Inside the plug of a drone motor's lead, three power pins must stay in place and apart from each other, both while resin is poured round them and when the plug is pushed home. Measured back from the rear of the shell's floor, the room is a 13.3 mm bore, 12.5 mm deep; the pins, 4.5 mm thick, pass through 4.7 mm holes in that floor, on a 7.2 mm circle at 120 degrees, each with a 3.6 mm neck over the first 1.6 mm and then a 4.5 mm solder cup to 7.6 mm. In front of the floor, a silicone seal is snapped into a groove of each pin before the resin is poured. The pins arrive with their 4.3 mm wires already soldered on, carry 80 A at peak, and the yearly need is 40,000 inserts.

A closed hole that fits a 3.6 mm neck would pass neither the pin nor the cup. So each pin enters from the side, through a slot 3.7 mm wide that is open at the edge of a disc. The disc is 1.5 mm thick in a 1.6 mm neck, and locks to the pin both ways along its axis. At 13.1 mm across it drops into the bore and rests on the shell's floor; once the pins are in the floor's holes, they can't slide back out of the slots. The floor stops the disc only forwards. Backwards, the way that the socket pushes the pins, the seal holds them lightly while the resin is wet, and then the set resin takes the push; so the wires mustn't be pulled, nor the plug pushed home, before the resin has set.

Three fins stand behind the disc, between the cups. The cups are 1.7 mm apart, so a 1.2 mm fin leaves about 0.3 mm on each side for resin. The fins are 9 mm long and end 2.9 mm beyond the cups, which also parts the wires where they enter.

The material is V0 glass-filled nylon. Slots and fins all draw along the axis, so a two-plate mould is enough.

The part in CadQuery (millimetres):

```python
"""Plug insert. The contacts go into its slots from the side, with their wires soldered on; it lies on the shell's floor, and its fins part the cups.
Z = 0 is the disc's rear face, and Z points forward: the shell's floor is at Z = 1.5, and the fins run back to Z = -9."""

import cadquery as cq

EDGE = 0.3  # broken edges
LEAD_IN = 0.5  # the fins' corner radius, and their distance from the bore's wall
PLUG_BORE = 13.3
PLUG_DRAFT = 0.6
CONTACT_PCD = 7.2
GROOVE_D = 3.6
INSERT_T, FIN_T, FIN_L, SLIP = 1.5, 1.2, 9, 0.1

fin_reach = PLUG_BORE / 2 - LEAD_IN

fins = (
    cq.Sketch()
    .parray(fin_reach / 2, 60, 360, 3)
    .rect(fin_reach, FIN_T)
    .clean()
    .reset()
    .vertices()
    .fillet(LEAD_IN)
    .reset()
)

grooves = (
    cq.Workplane("XY")
    .polarArray(CONTACT_PCD, 0, 360, 3)
    .slot2D(CONTACT_PCD + GROOVE_D + SLIP, GROOVE_D + SLIP)
    .extrude(INSERT_T)
)

body = (
    cq.Workplane("XY")
    .circle(PLUG_BORE / 2 - SLIP)
    .extrude(INSERT_T)
    .faces(">Z")
    .edges()
    .chamfer(EDGE)
    .union(cq.Workplane("XY").placeSketch(fins).extrude(-FIN_L, taper=PLUG_DRAFT))
)

# the fins' roots on the disc's rear face
root = PLUG_BORE / 2 - 2.5 * SLIP
result = (
    body.edges(cq.selectors.BoxSelector((-root, -root, -0.05), (root, root, 0.05), boundingbox=True))
    .fillet(2 * SLIP)
    .cut(grooves)
)
```
